A push solenoid releases the closing latch of a breaker. We need the rod that carries the plunger's push out through the fixed iron core to a trigger. Datum: the core's outer face. The core's bore is 5.2 mm. The plunger's nose lies 30.1 mm inside the datum at rest and has an M4 hole, 12 mm deep. The trigger's face is 30 mm outside the datum at rest, and the rod drives it 7 mm further, with up to 58 N. A return spring pulls plunger and rod back with about 2 N; the rod has to stop them at rest, against the core's outer face. The magnetic gap between plunger and core must not be bridged by the rod. It works dry, 10,000 times. One per breaker, 1,200 a year.

A steel rod would lead the flux past the gap and cost the coil its force, so this one is brass. Drawn rod of 5 mm already fits the core's 5.2 bore with 0.2 of play and slides dry on iron, so the long shank needs no turning.

One end is cut to M4 over 9 mm, of which the 2 next to the shoulder are an undercut of 3 mm diameter, so that the shoulder seats flat on the plunger's nose. The push then goes through the shoulder and not the thread. From shoulder to tip the rod is 60.1 long, which just reaches the trigger at rest. The tip is rounded to 1 mm because the trigger tilts under it.

For the rest stop I groove the rod to 3.2 right outside the core and snap a standard clip in. The groove leaves 8 mm², so 58 N makes 7 N/mm².

The model, in OpenSCAD:

```openscad
// Close striker. Z runs from the tip inward to the plunger; the core's outer face, the datum, is at Z = 10 (CORE_FRONT).

$fn = 96;

COIL_REACH = 11;
COIL_STROKE = 7;
CORE_RIVET = [10.5, 1];
CORE_END = 38;
POLE_FACE_R = [3.2, 6.3];
POLE_CONE = 60;
AIR_GAP = 0.5;
STRIKER_D = 5;
STRIKER_THREAD = [4, 9];
CLOSE_COIL_LIFT = 20;  // from Z = 0 out to the tip
CORE_FRONT = COIL_REACH - CORE_RIVET[1];
CONE_APEX = CORE_END - POLE_FACE_R[1] / tan(POLE_CONE / 2);
PLUNGER_NOSE = CONE_APEX + COIL_STROKE + AIR_GAP + POLE_FACE_R[0] / tan(POLE_CONE / 2);

CLIP = [3.2, 0.6];  // DIN 6799: groove diameter, thickness
tip = -CLOSE_COIL_LIFT;
tip_r = 1;
eps = 0.01;

// Profiles are (radius, length), revolved about Z.
module ring(outside, bore, start, end) {
    translate([bore / 2, start])
        square([(outside - bore) / 2, end - start]);
}

module bar(d, start, end, edge = 0.5) {
    polygon([
        [0, start], [d / 2 - edge, start], [d / 2, start + edge],
        [d / 2, end - edge], [d / 2 - edge, end], [0, end]
    ]);
}

module striker() {
    polygon(concat(
        [[0, tip]],
        [for (i = [0 : 24])
            let (a = -90 + i * 90 / 24)
            [STRIKER_D / 2 - tip_r + tip_r * cos(a), tip + tip_r + tip_r * sin(a)]],
        [[STRIKER_D / 2, PLUNGER_NOSE], [0, PLUNGER_NOSE]]
    ));
}

rotate_extrude()
    difference() {
        union() {
            striker();
            bar(STRIKER_THREAD[0], PLUNGER_NOSE - 1, PLUNGER_NOSE + STRIKER_THREAD[1]);
        }
        // thread undercut
        ring(STRIKER_D + 2 * eps, 3, PLUNGER_NOSE, PLUNGER_NOSE + 2);
        // clip groove, its inner face at CORE_FRONT
        ring(30, CLIP[0], CORE_FRONT - (CLIP[1] + 0.05), CORE_FRONT);
    }
```
